Please design the seal under the lid of a field robot's hull. It keeps dust, mud and splashed water away from the drives and electronics, and the lid comes off for service.

The seat is a flat steel rim, 370 mm wide and 553 mm long outside, with a central opening of 294 × 503 mm. The lid is a flat 6 mm aluminium plate. Eight screws hold it, 170 mm either side of the centre line and 23, 153, 323 and 528 mm from the rim's rear edge. A steel spacer, 16 mm across and 3 mm high, surrounds each screw, so the closed gap is always 3 mm. Five robots a year, one seal each.

Since the spacers fix the gap at 3 mm, the seal only has to be soft and thicker than that. I choose closed-cell EPDM foam, 4.8 mm thick, which is squeezed by 1.8 mm.

The outline follows the rim, 370 × 553 mm. The opening is 300 × 529 mm, which leaves bands 35 mm wide along the sides and 12 mm across the ends. The side bands are wide because the screws stand in them. Each spacer has a 16 mm hole, with 12 mm of unbroken foam between it and the hull's inside. The holes also keep the spacers in place while the lid is lowered.

It is one piece, so there is no joint to leak. A laser cuts it straight from sheet; a cutting die would not pay for itself at five a year.

The model, in CadQuery:

```python
"""Deck gasket. Closed-cell EPDM foam, squeezed from 4.8 to 3; its holes keep the spacers. Y points forward, and y = 0 lies 193 ahead of the rim's rear edge; z = 0 is on the rim"""

import cadquery as cq

HULL_W = 300
HULL_T = 3
HULL_REAR = -233
HULL_FRONT = 360
DECK_TOP, DECK_T = 300, 6
GASKET_T, GASKET_GAP, GASKET_BAND, GASKET_SPACER = 4.8, 3, (12, 8), (8.5, 16)  # bands: 12 across each end; the 8 is for another gasket
HULL_TOP = DECK_TOP - DECK_T - GASKET_GAP
RIM_Z = HULL_TOP - HULL_T
PANEL_TOP = 245
TAIL_KNEE = HULL_REAR + RIM_Z - PANEL_TOP  # the tail slopes at 45 degrees
RIM_REAR = TAIL_KNEE - HULL_T
FLANGE_X = 185
FLANGE_BOLT_X = 170
DECK_SCREWS = [(s * FLANGE_BOLT_X, y) for s in (-1, 1) for y in (-170, -40, 130, 335)]  # flush, and painted with the deck

length = HULL_FRONT - RIM_REAR
opening = (
    cq.Workplane("XY")
    .center(0, RIM_REAR + length / 2)
    .rect(HULL_W, length - 2 * GASKET_BAND[0])
    .extrude(GASKET_T)
    .edges("|Z")
    .fillet(6)
)
gasket = (
    cq.Workplane("XY")
    .center(0, RIM_REAR + length / 2)
    .rect(2 * FLANGE_X, length)
    .extrude(GASKET_T)
    .edges("|Z")
    .fillet(6)
    .cut(opening)
    .faces(">Z")
    .workplane(origin=(0, 0, 0))
    .pushPoints(DECK_SCREWS)
    .hole(GASKET_SPACER[1])
)

result = gasket
```
